A robot base's two side walls need a level tie across their tops, 210 mm above the floor, that carries what stands above. In mm from the axle's middle (x right, y forward), the wall lips end at x ±98 and have M4 threads at (±89; −195, −100, 20, 100, 168) and 5 mm dowels at (±89, 60); M6 posts at (±135.5; −147, 169) bring down 785 N, at worst on two of them; springs push up 145 N at (±116, 38); the deck panels, underside at 218, are held at (±179, −227), (±112; −227, 90) and (±89; −160, 40), the front cover's top edge, level with them, at (±84, 199) and (±177, 203), and side covers at (±215, ±89). A battery and its screws, x ±60, y −195 to 5, must be reached from above, a 77 mm square scanner with a lead forward rises at (0, 125), hung from (±52; 100, 150), and cameras hang from (±38, 208) and (±64, 196); 1,500 a year.

The posts stand outside the walls, so this piece bends. With 785 N on two posts, each has 392 N at 37.5 mm from the lip. Over a strip 40 mm wide and 5 mm thick that is 6 × 392 × 37.5 / (40 × 25) = 88 MPa, which 6061-T6 carries easily at a third of steel's weight.

It is one flat laser-cut plate. A long opening, x ±64 and y −212 to 70, lets the battery out and a key in. A square one of 80 mm passes the scanner, with a slot ahead of it for the lead. Two more openings at the sides save about 0.36 kg.

The right dowel enters a round hole and the left one a slot across the robot, so the bent walls keep their tolerance. For the same reason the wall screws have 5.3 mm holes. Fourteen 7.1 mm holes take pressed standoffs, which hold the deck panels and the front cover 3 mm above the plate. Springs and side covers screw into M4 threads.

The model, in build123d:

```python
"""Top frame."""

from build123d import *

RIGHT = (1, 0, 0)
FORE = (0, 1, 0)
DOWN = (0, 0, -1)
UP = (0, 0, 1)
SIDES = (-1, 1)
CLEAR = {2: 2.4, 3: 3.4, 4: 4.5, 5: 5.5, 6: 6.6}  # ISO 273 clearance holes
ROOMY = 5.3  # for an M4 screw whose hole lies across a bend from what locates the piece


def paired(points):
    """The points of the right side, and their mirror images before them."""
    return [(side * p[0], *p[1:]) for side in SIDES for p in points]


def grid(x, y, dx, dy):
    return [(x + i * dx, y + j * dy) for i in SIDES for j in SIDES]


EYE = (70, 243, 192)
EYE_YAW = 25
WALL_SCREW_X = 89
FRAME_LOW, FRAME_TOP = 210, 215
WALL_TOP_SCREWS = paired([(WALL_SCREW_X, y) for y in (-195, -100, 20, 100, 168)])
DOWEL_CLEAR = 5.1
DOWEL_SLOT = (7, 5.2)  # locates across itself only, and leaves the bends their tolerance along it
WALL_TOP_DOWELS = paired([(WALL_SCREW_X, 60)])
FLANK_TOP_SCREW = (215, 89)
FLANK_TOP_SCREWS = grid(0, 0, *FLANK_TOP_SCREW)
DECK_SCREWS = paired([(179, -227), (112, -227), (112, 90)])
BROW_SCREWS = paired([(84, 199), (177, 203)])
HATCH_END = 72
HATCH_SCREWS = paired([(WALL_SCREW_X, -160), (WALL_SCREW_X, 40)])
POSTS = paired([(135.5, -147), (135.5, 169)])
SPRING_X = 116
SPRING_Y = 38
LIDAR_Y = 125
LIDAR_W = 77
LIDAR_PEGS = grid(0, LIDAR_Y, 52, 25)
CAMERA_FOOT_SCREWS = [(-14, -45), (14, -45)]


def outline(points):
    """A polygon; a third number rounds that corner."""
    with BuildSketch() as shape:
        Polygon(*[p[:2] for p in points], align=None)
        for x, y, *radius in points:
            if radius:
                fillet(shape.vertices().sort_by_distance((x, y, 0))[0], radius[0])
    return shape.sketch


def symmetric(half):
    """An outline from its right half."""
    return outline(half + [(-p[0], *p[1:]) for p in reversed(half)])


def oblong(u0, u1, v0, v1, radius=0):
    with BuildSketch() as shape:
        with Locations(((u0 + u1) / 2, (v0 + v1) / 2)):
            if not radius:
                Rectangle(abs(u1 - u0), abs(v1 - v0))
            elif 2 * radius < abs(v1 - v0) - 0.01:
                RectangleRounded(abs(u1 - u0), abs(v1 - v0), radius)
            else:
                SlotOverall(abs(u1 - u0), abs(v1 - v0))
    return shape.sketch


def centred(width, height, radius=0, u=0, v=0):
    return oblong(u - width / 2, u + width / 2, v - height / 2, v + height / 2, radius)


def discs(points, d):
    with BuildSketch() as shape:
        with Locations(*points):
            Circle(d / 2)
    return shape.sketch


def at(point, way=UP):
    """The place of a piece whose z axis points that way."""
    return Location(Plane(origin=point, x_dir=FORE if abs(way[0]) > 0.9 else RIGHT, z_dir=way))


def on_z(points, z):
    return [(x, y, z) for x, y in points]


def turned(profile):
    """A solid of revolution about z from its (radius, z) corners."""
    with BuildPart() as solid:
        with BuildSketch(Plane.XZ):
            add(outline(profile))
        revolve(axis=Axis.Z)
    return solid.part


def drill(points, way, d, depth, sink=0):
    """Holes in the piece that is being built; sink is the mouth of a 90 degree countersink."""
    mouth = [(sink / 2, 0), (d / 2, (sink - d) / 2)] if sink else [(d / 2, 0)]
    tool = turned([(0, 0), *mouth, (d / 2, depth), (0, depth)])
    add([tool.moved(at(p, way)) for p in points], mode=Mode.SUBTRACT)


def eye_yaw(side):
    return Location((side * EYE[0], *EYE[1:]), (0, 0, -side * EYE_YAW))


def dowel_slot(point, angle):
    with BuildSketch() as slot:
        with Locations(point):
            SlotOverall(*DOWEL_SLOT, rotation=angle)
    return slot.sketch


def camera_foot_screws():
    return [tuple((eye_yaw(side) * Pos(p)).position)[:2] for side in SIDES for p in CAMERA_FOOT_SCREWS]


def deck_pegs():
    return DECK_SCREWS + BROW_SCREWS + HATCH_SCREWS


t, half = FRAME_TOP - FRAME_LOW, LIDAR_W / 2 + 1.5
with BuildPart() as frame:
    with BuildSketch(Plane.XY.offset(FRAME_LOW)):
        add(symmetric([(185, -234, 3), (210, -198, 6), (222.5, -98, 20), (222.5, 98, 20), (208, 190, 6), (186, 212, 4), (66, 212, 6), (56, 222, 6)]))
        add([oblong(-64, 64, -212, HATCH_END - 2, 8), oblong(142, 198, -112, 128, 14), oblong(-198, -142, -112, 128, 14)], mode=Mode.SUBTRACT)  # the battery lifts out through the first
        add([centred(2 * half, 2 * half, 8, v=LIDAR_Y), oblong(-10, 10, LIDAR_Y, LIDAR_Y + half + 22, 5)], mode=Mode.SUBTRACT)
        add([discs(POSTS, CLEAR[6]), discs(WALL_TOP_SCREWS, ROOMY), dowel_slot(WALL_TOP_DOWELS[0], 0)], mode=Mode.SUBTRACT)
    extrude(amount=t)
    drill(on_z(deck_pegs(), FRAME_TOP), DOWN, 7.1, t)  # for clinch standoffs
    drill(on_z(LIDAR_PEGS + camera_foot_screws(), FRAME_TOP), DOWN, CLEAR[3], t)
    drill(on_z(paired([(SPRING_X, SPRING_Y)]) + FLANK_TOP_SCREWS, FRAME_TOP), DOWN, 4, t)
    drill(on_z(WALL_TOP_DOWELS[1:], FRAME_TOP), DOWN, DOWEL_CLEAR, t)

result = frame.part
```
